A robot's curved bumper needs one window, which its infrared sensors look through and which also carries their boards. From the robot's vertical axis and the floor, the bumper's rebate has a radius of 155.8 mm, runs from z 41 to 57 and ends at x ±128; the bumper's outside falls from radius 157.3 to 157.1 over that height. Four boards, 22 x 8 x 1 mm, face outward at radius 151.5, 22° and 44° either side of straight ahead, and a fifth, 46 x 10 x 1 mm, stands straight ahead at 149.9; all have their lower edge at z 45, are fitted from above by hand, and reach through openings in the bumper from z 42.8 to 54.2, or to 55.9 for the fifth. It takes light knocks against furniture, and 60,000 are needed a year.

The window must pass infrared, hide what is behind it and survive knocks, so I mould it in dark, infrared-clear polycarbonate. One piece does two jobs: each board is held at a set distance and angle to the pane, with no screws or brackets.

The pane is an arc 255.6 mm wide at the foot and 15.7 mm high, which leaves 0.15 mm above and below it and 0.2 mm at each end; the ends taper, so their gap grows to 0.36 mm at the top. It is 1.45 mm thick at the foot and thins to about 1.2 mm at the top, flush with the bumper and free to leave the mould.

Behind it stand five pairs of posts, from z 43.7 to 53. Each pair has a groove, open above, that narrows from about 1.3 mm to 1.1 mm, so a 1 mm board drops in easily and sits snugly at the bottom. The groove stops at z 45, where the board lands. Glue then secures the boards, and the pane in its rebate.

Each post is 2.9 mm wide, twice the pane's own thickness, and would leave a sink mark on the outside of the window if it met the pane at that width. So it keeps a lip in front of the groove, 1.2 mm thick at the foot, which holds the board off the pane, and from there to the pane, about 2.7 mm, it is only a web. This is 0.8 mm thick at the foot, about half the pane's thickness, and lies flush with the post's outer side.

The part in CadQuery (millimetres):

```python
"""Bumper window."""

import math
import cadquery as cq

DRAFT = 0.6
WINDOW_X, WINDOW_Z, WINDOW_R = 128, (41, 57), 155.8  # infrared window
EYES, EYE_R, EYE_Z = [46, 68, 112, 134], 151.5, 49  # the four small boards, by angle from the x axis; the fifth, BEACON, stands straight ahead
EYE_FOOT = EYE_Z - 5.3
BEACON_SIZE = (46, 10, 1)
BEACON_Y = 149.9
SENSOR_SIZE = (22, 8, 1)


def polar(r, angle, centre=(0, 0)):
    return centre[0] + r * math.cos(math.radians(angle)), centre[1] + r * math.sin(math.radians(angle))


def prism(x0, x1, y0, y1, z0, z1, angle=DRAFT):
    """The outline at z0, narrowing toward z1 by the draft angle."""
    return (
        cq.Workplane("XY", origin=((x0 + x1) / 2, (y0 + y1) / 2, z0))
        .rect(x1 - x0, y1 - y0)
        .extrude(z1 - z0, taper=angle)
    )


def twins(x0, x1, y0, y1, z0, z1):
    right = prism(x0, x1, y0, y1, z0, z1)
    left = prism(-x1, -x0, y0, y1, z0, z1)
    return right.union(left)


def turned(*points):
    """A profile of (radius, z) revolved about z."""
    return cq.Workplane("XZ").polyline(points).close().revolve(360, (0, 0, 0), (0, 1, 0))


z0, z1 = WINDOW_Z[0] + 0.15, WINDOW_Z[1] - 0.15
foot, top = EYE_Z - SENSOR_SIZE[1] / 2, EYE_Z + SENSOR_SIZE[1] / 2
window = turned(
    (WINDOW_R, z0),
    (WINDOW_R + 1.45, z0),
    (WINDOW_R + 1.45, EYE_FOOT),
    (WINDOW_R + 1.32, z1),
    (WINDOW_R + 0.13, z1),
    (WINDOW_R, EYE_FOOT),
).intersect(prism(0.2 - WINDOW_X, WINDOW_X - 0.2, 0, 200, z0, z1))

for angle, r, (length, width, thick) in [*[(a, EYE_R, SENSOR_SIZE) for a in EYES], (90, BEACON_Y, BEACON_SIZE)]:
    wall = math.sqrt((WINDOW_R + 0.6) ** 2 - (length / 2) ** 2) - r
    posts = twins(length / 2 - 1.5, length / 2 + 1.4, -thick - 1.3, 1.2, EYE_FOOT, top)
    webs = twins(length / 2 + 0.6, length / 2 + 1.4, 0, wall, EYE_FOOT, top)  # a thin web to the pane, which leaves no sink mark
    slot = prism(-length / 2 - 0.15, length / 2 + 0.15, -thick - 0.2, 0.08, top, foot)
    posts, webs, slot = [
        body.rotate((0, 0, 0), (0, 0, 1), angle - 90).translate((*polar(r, angle), 0))
        for body in (posts, webs, slot)
    ]
    window = window.union(posts).union(webs).cut(slot)

result = window
```
